An optical encoder's code disc is turned by this small shaft, which a motor drives through a floating coupling. From its driven end, z = 0, two bearings of 8 by 16 by 5 mm sit at z = 4 to 9 and 12 to 17; their inner rings are 10.6 mm across, and a spring between the outer rings pushes them apart with 20 N. The disc's aluminium hub, bore 6 H7, sits at z = 17 to 23 and must stay tight when warm. The coupling brings a tongue 4 mm wide, 11 long and 3 deep, whose sprung fingers, 4.045 ± 0.035 mm across when free, take up its play, and which has to find its way in unseen. The torque is under 0.1 N m, at up to 5000 rpm and about 100 °C. One encoder needs one, so 20,000 a year.

With hardly any load, accuracy decides. The shaft is turned from stainless 303, which cuts cleanly and doesn't rust in a closed encoder, and its two seats are ground.

The bearing seat is 7.98 mm, 0.02 mm under the bore. The rings are bonded while the spring holds them apart, so no press fit disturbs the small bearings. The shoulder at z = 4 is 10 mm across and touches only the inner ring.

The disc's seat is 6.027 mm. Aluminium grows about 0.003 mm more than the shaft over 6 mm when warm, so the hub stays tight. The bearing seat ends at z = 16.6, 0.4 mm short of the hub, so the hub lies on the bearing's ring and not on the step.

The head is 12 mm across, to hold the whole 11 mm tongue. Its slot is 4 mm wide and 3 mm deep, with lead-ins of 0.6 mm that guide the tongue in blind. The width is held to JS8, ±0.009 mm, so that even the narrowest tongue, 4.010 mm over its fingers, is still pressed in the widest slot, 4.009 mm.

CAD program (OpenSCAD, mm):

```openscad
// Encoder shaft. z = 0 is its driven end, and Z points to the disc; a figure named ..._AT is a distance behind the motor's mounting face.

$fn = 96;
eps = 0.01;

STACK_AT = 22;
STACK_L = 72;  // the motor's stator stack, whose length is true within 0.25
REAR_AT = STACK_AT + STACK_L;
REAR_L = 39;
BRAKE_HOUSING_AT = REAR_AT + REAR_L;
BRAKE_HOUSING_L = 30;
ENCODER_AT = BRAKE_HOUSING_AT + BRAKE_HOUSING_L;
ENCODER_BEARING = [8, 16, 5, 10.6];  // two 688
ENCODER_BEARING_AT = ENCODER_AT + 2.5;
ENCODER_SPRING_L = 3;
BOND_GAP = 0.02;
SHAFT_END_AT = 158.5;
DRIVE_SLOT_W = 4;  // for the coupling
DRIVE_SLOT_DEPTH = 3;
COUPLING_D = 12;
COUPLING_T = 2;
COUPLING_PLAY = 0.5;  // the play at each face takes up the stack's length and the shaft's growth
SLOT_LEAD = 0.6;
ENCODER_SHAFT_AT = SHAFT_END_AT + COUPLING_T + 2 * COUPLING_PLAY;
ENCODER_COLLAR_D = 10;
DISC_SEAT_D = 6;
DISC_PRESS = 0.027;  // 6 H7/s6: the aluminium hub stays tight when hot
ENCODER_BEARING_STEP = ENCODER_BEARING[2] + ENCODER_SPRING_L;
DISC_HUB_AT = ENCODER_BEARING_AT + ENCODER_BEARING_STEP + ENCODER_BEARING[2];
DISC_HUB_L = 6;

ENCODER_JOURNAL_D = ENCODER_BEARING[0] - BOND_GAP;
FLANK = DRIVE_SLOT_W / 2;
ENCODER_SHAFT_L = DISC_HUB_AT + DISC_HUB_L - ENCODER_SHAFT_AT;
ENCODER_COLLAR_Z = ENCODER_BEARING_AT - ENCODER_SHAFT_AT;
ENCODER_JOURNAL_END = DISC_HUB_AT - ENCODER_SHAFT_AT - 0.4;

// The rounded inner corner where a journal of radius r meets the shoulder at z.
function root(r, z, radius) =
    [for (a = [180 : 11.25 : 270]) [r + radius * (1 + cos(a)), z + radius * (1 + sin(a))]];

ENCODER_SHAFT_EDGE = concat(  // from the disc's end to the slotted head
    [[(DISC_SEAT_D + DISC_PRESS) / 2 - 0.3, ENCODER_SHAFT_L],
     [(DISC_SEAT_D + DISC_PRESS) / 2, ENCODER_SHAFT_L - 0.6]],
    root((DISC_SEAT_D + DISC_PRESS) / 2, ENCODER_JOURNAL_END, 0.2),
    [[ENCODER_JOURNAL_D / 2 - 0.3, ENCODER_JOURNAL_END],
     [ENCODER_JOURNAL_D / 2, ENCODER_JOURNAL_END - 0.5]],
    root(ENCODER_JOURNAL_D / 2, ENCODER_COLLAR_Z, 0.2),
    [[ENCODER_COLLAR_D / 2, ENCODER_COLLAR_Z],
     [COUPLING_D / 2, ENCODER_COLLAR_Z - 0.8],
     [COUPLING_D / 2, 0]]
);

module drive_slot() {
    slot = [[FLANK + SLOT_LEAD, -eps], [FLANK + SLOT_LEAD, 0], [FLANK, SLOT_LEAD], [FLANK, DRIVE_SLOT_DEPTH]];
    rotate([90, 0, 90])
        linear_extrude(height = 2 * COUPLING_D, center = true)
            polygon(concat(slot, [for (i = [len(slot) - 1 : -1 : 0]) [-slot[i][0], slot[i][1]]]));
}

module shaft() {
    difference() {
        rotate_extrude()
            polygon(concat([[0, ENCODER_SHAFT_L]], ENCODER_SHAFT_EDGE, [[0, 0]]));
        drive_slot();
    }
}

shaft();
```
